Two of these arms per loom, 800 a year, turn the push and pull of a connecting rod into the rocking of the sley's shaft. The torque is an estimated 780 N m and reverses 771 times a minute. Everything runs in splashing oil.

Use the shaft's axis and the arm's mid-plane as datum, x outward.

- Shaft end: taper 1:10, diameter 49.6 at x −28, ending at x 26. It has a key 14 x 9 x 40 on the side away from the arm, parallel to the axis and with its top 28.5 from it. An M16 bolt with a washer of 68 pulls from outside.
- Wrist pin: 25.03 in diameter and 42 long, 150 from the shaft's axis.
- Connecting rod: its eye on that pin is 20 wide and 42 across. The rod swings between 67° and 113° to the arm.

From 110 below the shaft's axis the arm dips between crank webs 44 apart. On the inner side a spacer ends at x −35.

A reversing torque of 780 N m would soon work a plain keyed hub loose. The hub is therefore bored to the shaft's taper and drawn on by the bolt, and the key only sets the angle. I estimate that the taper holds about 1,300 N m, to be tested. The hub is 56 long and 84 across, which leaves about 12 of iron over the keyway.

At the other end a fork holds the wrist pin on both sides of the rod. Between the crank webs the arm is 42 wide, which leaves 1 on each side. Sand casting can put a side out by as much as that, so sides left as cast might strike the webs. The arm is therefore cast 48 wide, and from 90 below the shaft's axis downward 3 is milled off each side. The slot of 20.6 gives the rod's eye 0.3 each side and is open to front and rear for its swing. Each cheek is 10.7 thick.

At the slot's root, 58 above the pin, the bending stress is 5,200 x 58 / (2 x 10.7 x 59² / 6) = 24 MPa.

Ductile iron stands the reversal, and sand casting forms hub, arm and side recesses together. The recesses leave a web of 16 between the edges, where bending needs the metal least.

CAD program (build123d, mm):

```python
"""Rocker arm. Drawn on to a taper, which carries the sley's torque; the key only sets its angle."""

import math
from build123d import *

SIDES = (-1, 1)
KEY_PLAY = 0.05  # D10 keyways in hubs
DRAFT, STOCK = 1.5, 3  # degrees on cast walls, and what a casting has to spare on faces that are machined
JOURNAL_D = 50
WRIST_D = 25
ROCKER_L = 150
SMALL_END_HALF = 10
ROCKER_HALF = 21
ROCKER_HUB = 28
ROCKER_TAPER = (49.6, 0.1)


def polar(centre, radius, angle):
    return centre[0] + radius * math.cos(math.radians(angle)), centre[1] + radius * math.sin(math.radians(angle))


def heading(a, b):
    return math.degrees(math.atan2(b[1] - a[1], b[0] - a[0]))


KEYS = {25: (8, 7, 4, 3.3, 40), 30: (8, 7, 4, 3.3, 40), 35: (10, 8, 5, 3.3, 50), 38: (10, 8, 5, 3.3, 50), 50: (14, 9, 5.5, 3.8, 40)}
WAYS = {"+x": (1, 0, 0), "-x": (-1, 0, 0), "+y": (0, 1, 0), "-y": (0, -1, 0), "+z": (0, 0, 1), "-z": (0, 0, -1)}


def closed(runs):
    """A face bounded by runs of one point (a corner) or three (an arc), joined by straight lines."""
    edges = []
    for run, following in zip(runs, runs[1:] + runs[:1]):
        if len(run) == 3:
            edges.append(Edge.make_three_point_arc(*run))
        if math.dist(run[-1], following[0]) > 1e-6:
            edges.append(Edge.make_line(run[-1], following[0]))
    return Face(Wire(edges))


def outline(points):
    """A polygon through (u, v) or (u, v, corner radius)."""
    spots, runs = [complex(*p[:2]) for p in points], []
    for k, (point, spot) in enumerate(zip(points, spots)):
        run = [spot]
        if len(point) > 2 and point[2]:
            into = (spot - spots[k - 1]) / abs(spot - spots[k - 1])
            onward = (spots[(k + 1) % len(spots)] - spot) / into
            turn = math.atan2(onward.imag, onward.real)
            start = spot - into * point[2] * abs(math.tan(turn / 2))
            centre = start + into * 1j * math.copysign(point[2], turn)
            run = [centre + (start - centre) * complex(math.cos(turn * part), math.sin(turn * part)) for part in (0, 0.5, 1)]
        runs.append([(p.real, p.imag) for p in run])
    return closed(runs)


def rect(u0, u1, v0, v1, radius=0):
    return outline([(u0, v0, radius), (u1, v0, radius), (u1, v1, radius), (u0, v1, radius)])


def discs(diameter, centres=((0, 0),)):
    return Sketch([Face(Wire.make_circle(diameter / 2, Plane((u, v, 0)))) for u, v in centres])


def lacing(wheels, loop):
    """The arcs of a band over wheels (u, v, radius); it passes a wheel of negative radius clockwise."""
    pairs = list(zip(wheels, wheels[1:] + wheels[:1] * loop))
    ways = [heading(a, b) - math.degrees(math.asin((b[2] - a[2]) / math.dist(a[:2], b[:2]))) for a, b in pairs]
    ways, runs = [ways[-1], *ways] if loop else [ways[0], *ways, ways[-1]], []
    for wheel, into, onward in zip(wheels, ways, ways[1:]):
        turn = (onward - into) % math.copysign(360, wheel[2])
        runs.append([polar(wheel, wheel[2], into - 90 + turn * part) for part in ((0, 0.5, 1) if turn else (0,))])
    return runs


def link(*wheels):
    """The outline round circles (u, v, radius), given anticlockwise."""
    return closed(lacing(list(wheels), True))


def plane_at(axis, at):
    return {"x": Plane.YZ.offset(at), "y": Plane.XZ.offset(-at), "z": Plane.XY.offset(at)}[axis]


def pad(axis, sketch, start, end, mode=Mode.ADD):
    extrude(plane_at(axis, min(start, end)) * sketch, amount=abs(end - start), dir=WAYS["+" + axis], mode=mode)


def drafted(axis, sketch, start, end, edge=0, mode=Mode.ADD, angle=DRAFT):
    """A cast pad or pocket: full size at start, narrowing toward end, where its edge is rounded."""
    plane = plane_at(axis, start)
    with BuildPart() as lump:
        with BuildSketch():
            add(sketch)
        extrude(amount=abs(end - start), dir=(0, 0, 1), taper=angle)
        if edge:
            fillet(lump.edges().group_by(Axis.Z)[-1], edge)
        if plane.z_dir.dot(Vector(WAYS["+" + axis])) * (end - start) < 0:
            mirror(about=Plane.XY, mode=Mode.REPLACE)
    add(plane * lump.part, mode=mode)


def parted(sketch, half, edge=0, axis="x"):
    """A cast pad on both sides of a parting through the origin."""
    with BuildPart() as both:
        for s in SIDES:
            drafted(axis, sketch, 0, s * half, edge)
    add(both.part)


def blend(radius):
    """Rounds the seam that the last feature made."""
    fillet(edges(Select.NEW), radius)


def faced(way, at):
    """Machines off all that stands beyond that coordinate."""
    split(bisect_by=Plane(Vector(WAYS["+" + way[1]]) * at, z_dir=WAYS[way]), keep=Keep.BOTTOM)


def pocket(axis, sketch, start, end):
    pad(axis, sketch, start, end, Mode.SUBTRACT)


def bore(axis, diameter, start, end, centres=((0, 0),)):
    pocket(axis, discs(diameter, centres), start, end)


def block(x0, x1, y0, y1, z0, z1, mode=Mode.ADD):
    with Locations(((x0 + x1) / 2, (y0 + y1) / 2, (z0 + z1) / 2)):
        Box(abs(x1 - x0), abs(y1 - y0), abs(z1 - z0), mode=mode)


def notch(*limits):
    block(*limits, mode=Mode.SUBTRACT)


def turned(axis, profile, mode=Mode.ADD):
    """Revolves a profile of (place along the axis, radius)."""
    plane = {"x": Plane.XY, "y": Plane.YZ, "z": Plane.ZX}[axis]
    revolve(plane * outline(profile), Axis((0, 0, 0), WAYS["+" + axis]), mode=mode)


def taper_radius(depth):
    """Of the rocker's seat, that far into its hub."""
    return (ROCKER_TAPER[0] - ROCKER_TAPER[1] * depth) / 2


def rocker_casting():
    parted(link((0, 0, 38), (0, -ROCKER_L, 24)), ROCKER_HALF + STOCK, 3)
    parted(discs(84), ROCKER_HUB + STOCK)
    blend(2)
    for s in SIDES:
        drafted("x", outline([(-21, -82, 8), (21, -82, 8), (24, -48, 8), (-24, -48, 8)]), s * (ROCKER_HALF + STOCK), s * 8, 4, Mode.SUBTRACT, 5)
        drafted("x", discs(2 * (taper_radius(2 * ROCKER_HUB) - STOCK)), s * (ROCKER_HUB + STOCK), 0, mode=Mode.SUBTRACT)


gap, (key, _, _, depth, _) = SMALL_END_HALF + 0.3, KEYS[JOURNAL_D]
with BuildPart() as part:
    rocker_casting()
    faced("-x", -ROCKER_HUB)
    faced("+x", ROCKER_HUB)
    for s in SIDES:  # milled where the arm dips between the crank webs
        notch(s * ROCKER_HALF, s * ROCKER_HUB, -45, 45, -ROCKER_L - 40, -90)
    pocket("y", rect(-gap, gap, -ROCKER_L - 40, -ROCKER_L + 58, 9.5), -45, 45)
    bore("x", WRIST_D, -ROCKER_HALF, ROCKER_HALF, [(0, -ROCKER_L)])
    turned("x", [(-ROCKER_HUB, 0), (-ROCKER_HUB, taper_radius(0)), (ROCKER_HUB, taper_radius(2 * ROCKER_HUB)), (ROCKER_HUB, 0)], Mode.SUBTRACT)
    notch(-ROCKER_HUB, ROCKER_HUB, -(key + KEY_PLAY) / 2, (key + KEY_PLAY) / 2, 0, JOURNAL_D / 2 + depth)

result = part.part
```
